A motor's angle sensor reads a small magnet on the end of the steel rotor shaft. We need the piece that carries the magnet, 600 a year.

The magnet is a disc, 6 mm across and 2.5 mm thick, magnetised across its diameter. Its outer face must stand 4.5 mm behind the shaft's end; the sensor's board is 2.2 mm further on. The shaft has a reamed 4 mm hole, 5 mm deep, in its end. Round the piece lies a fixed 12 mm hole. The steel shaft must not draw off the magnet's field. It turns at 4,500 rpm, at up to about 100 °C, and carries no load but its own.

Steel next to the magnet would short its field, so the holder is brass, which is not magnetic and turns easily. The head is 4.5 mm long and the magnet takes 2.5 mm of it, so 2 mm of brass stand between magnet and shaft.

The pocket is 6.05 mm across and as deep as the magnet, which ends flush, where the sensor expects it. The stem is 3.95 mm thick and 4.5 mm long in a 5 mm hole, so the head's shoulder, not the stem's end, sets the position. Both joints have 0.05 mm of play on the diameter for adhesive.

The head is 8 mm across: a wall of nearly 1 mm round the magnet, and 2 mm free all round in the fixed hole. The stem is turned from the bar, then the head is held in a collet for the pocket.

The model, in FreeCAD:

```python
"""Magnet holder. Brass keeps the steel shaft out of the magnet's field."""

import math

import FreeCAD as App
import Part
from FreeCAD import Vector

LEAD_IN = 0.3
BOND_GAP = 0.05
MAGNET_D, MAGNET_T, HOLDER_D, HOLDER_L, STEM_D, STEM_L = 6, 2.5, 8, 4.5, 4, 4.5


def chamfered(profile):
    """The corners of a half section (r, z), where a third number is the chamfer at that corner."""
    points = []
    for before, corner, after in zip(profile[-1:] + profile[:-1], profile, profile[1:] + profile[:1]):
        if len(corner) == 2:
            points.append(corner)
            continue
        for other in (before, after):
            share = corner[2] / math.dist(corner[:2], other[:2])
            points.append(tuple(a + (b - a) * share for a, b in zip(corner[:2], other[:2])))
    return points


def half_section(profile):
    points = [Vector(r, 0, z) for r, z in chamfered(profile)]
    return Part.Face(Part.makePolygon(points + points[:1]))


MAGNET_POCKET_D = MAGNET_D + BOND_GAP
MAGNET_HOLDER_PROFILE = [
    (0, MAGNET_T - HOLDER_L), (MAGNET_POCKET_D / 2, MAGNET_T - HOLDER_L), (MAGNET_POCKET_D / 2, -HOLDER_L, LEAD_IN), (HOLDER_D / 2, -HOLDER_L, 0.2), (HOLDER_D / 2, 0, 0.2),
    ((STEM_D - BOND_GAP) / 2, 0), ((STEM_D - BOND_GAP) / 2, STEM_L, LEAD_IN), (0, STEM_L)]

holder = half_section(MAGNET_HOLDER_PROFILE).revolve(Vector(0, 0, 0), Vector(0, 0, 1), 360)

result = holder
Part.show(result)
```
